- Sounds a kalimba's lowest note, C4 (261.6 Hz), when a thumbnail presses its tip and slips off.
- Datum: soundboard surface below the axis of a 3 mm steel rod; y runs rearward.
- It crosses the rod's top at 11.45 mm height. Its tail rests on an R6 crown, 9.0 high at y = 36.
- Between them, a bar's window 4.4 mm wide holds its upper face down to 10.42 at y = 19.75. Bar and supports yield about 0.4 mm under load.
- It must press on the bar with at least 31 N to stay on the rod.
- 3 N at the tip must move it 1 mm or more, with no set.
- Friction alone holds it; tapping must shift it a semitone either way.
- Neighbours' centres are 6.2 mm away at the rod.
- Damp thumbs. The shop can't harden steel.
- 20,000 a year.

Pitch sets the length in front of the rod. For steel 1.2 mm thick, √(815,000 x 1.2 / 261.6) = 61.1 mm if rigidly held; the flexing root and round tip bring it to 56.6. The full 99 mm leaves 42.4 behind the rod, so the tail can slide 4.4 mm forward before its round end reaches the support. A semitone takes 1.8.

The strip is 4 mm wide, giving 0.2 mm of play a side in the window. It is supplied flat; the 180 mm radius shows the tail as clamped. About 0.5 mm of bend gives 65 N on the bar and 600 MPa in the steel, which tempered spring steel bears. A 3 N thumb moves the tip about 2 mm.

The tip turns down 30° so that the nail slides off. Its inside radius of 4.9 mm, four thicknesses, lets tempered strip be formed cold. Both ends are round. Tumbling and nickel plating suit damp thumbs.

CAD program (FreeCAD, mm):

```python
"""Tine A."""

from math import cos, degrees, radians, sin
import FreeCAD as App
import Part
from FreeCAD import Vector

TINE_W = 4
TINE_T = 1.2
TINE_LENGTHS = dict(zip("ABCDEFGHI", (99, 94, 90.5, 84.5, 80.5, 77, 73.5, 70.5, 68.5)))  # the middle one, then pairs
CAMBER_L, CAMBER_R = 48, 180  # as clamped; the true curve is tightest at the bar, and is drawn as one arc
CAMBER_ANGLE = degrees(CAMBER_L / CAMBER_R)  # 0.87 of spring at the bar: 0.5 in the tine, the rest in bar, screws and wood
TIP_R, TIP_ANGLE, TIP_FLAT = 5.5, 30, 4


def blade_length(size):
    return TINE_LENGTHS[size] - TINE_W / 2 - CAMBER_L - TIP_R * radians(TIP_ANGLE) - TIP_FLAT


def make_tine(size):
    """The origin lies where camber and blade meet; the tip points to -y."""
    length = blade_length(size)
    flat = TIP_FLAT - TINE_W / 2
    t = TINE_T / 2

    def camber(r, angle):
        return Vector(0, r * sin(radians(angle)), CAMBER_R - r * cos(radians(angle)))

    def knee(r, angle):
        return Vector(0, -length - r * sin(radians(angle)), -TIP_R + r * cos(radians(angle)))

    def direction(angle):
        return Vector(0, cos(radians(angle)), sin(radians(angle)))

    to_tip = direction(180 + TIP_ANGLE) * flat
    camber_top = camber(CAMBER_R - t, CAMBER_ANGLE)
    camber_bottom = camber(CAMBER_R + t, CAMBER_ANGLE)
    blade_top = Vector(0, 0, t)
    blade_bottom = Vector(0, 0, -t)
    knee_top = Vector(0, -length, t)
    knee_bottom = Vector(0, -length, -t)
    flat_top = knee(TIP_R + t, TIP_ANGLE)
    flat_bottom = knee(TIP_R - t, TIP_ANGLE)

    profile = Part.Wire([
        Part.Arc(camber_top, camber(CAMBER_R - t, CAMBER_ANGLE / 2), blade_top).toShape(),
        Part.makeLine(blade_top, knee_top),
        Part.Arc(knee_top, knee(TIP_R + t, TIP_ANGLE / 2), flat_top).toShape(),
        Part.makeLine(flat_top, flat_top + to_tip),
        Part.makeLine(flat_top + to_tip, flat_bottom + to_tip),
        Part.makeLine(flat_bottom + to_tip, flat_bottom),
        Part.Arc(flat_bottom, knee(TIP_R - t, TIP_ANGLE / 2), knee_bottom).toShape(),
        Part.makeLine(knee_bottom, blade_bottom),
        Part.Arc(blade_bottom, camber(CAMBER_R + t, CAMBER_ANGLE / 2), camber_bottom).toShape(),
        Part.makeLine(camber_bottom, camber_top),
    ])
    tine = Part.Face(profile).extrude(Vector(TINE_W, 0, 0))
    tine.translate(Vector(-TINE_W / 2, 0, 0))

    # round both ends
    side = Vector(TINE_W / 2, 0, 0)
    ends = []
    for middle, angle in (
        (camber(CAMBER_R, CAMBER_ANGLE), CAMBER_ANGLE),
        (knee(TIP_R, TIP_ANGLE) + to_tip, 180 + TIP_ANGLE),
    ):
        outward = direction(angle)
        normal = outward.cross(Vector(1, 0, 0))
        base = middle - normal * t
        arc = Part.Arc(base - side, base + outward * (TINE_W / 2), base + side).toShape()
        half_disc = Part.Face(Part.Wire([arc, Part.makeLine(base + side, base - side)]))
        ends.append(half_disc.extrude(normal * TINE_T))
    return tine.multiFuse(ends).removeSplitter()


result = make_tine('A')
Part.show(result)
```
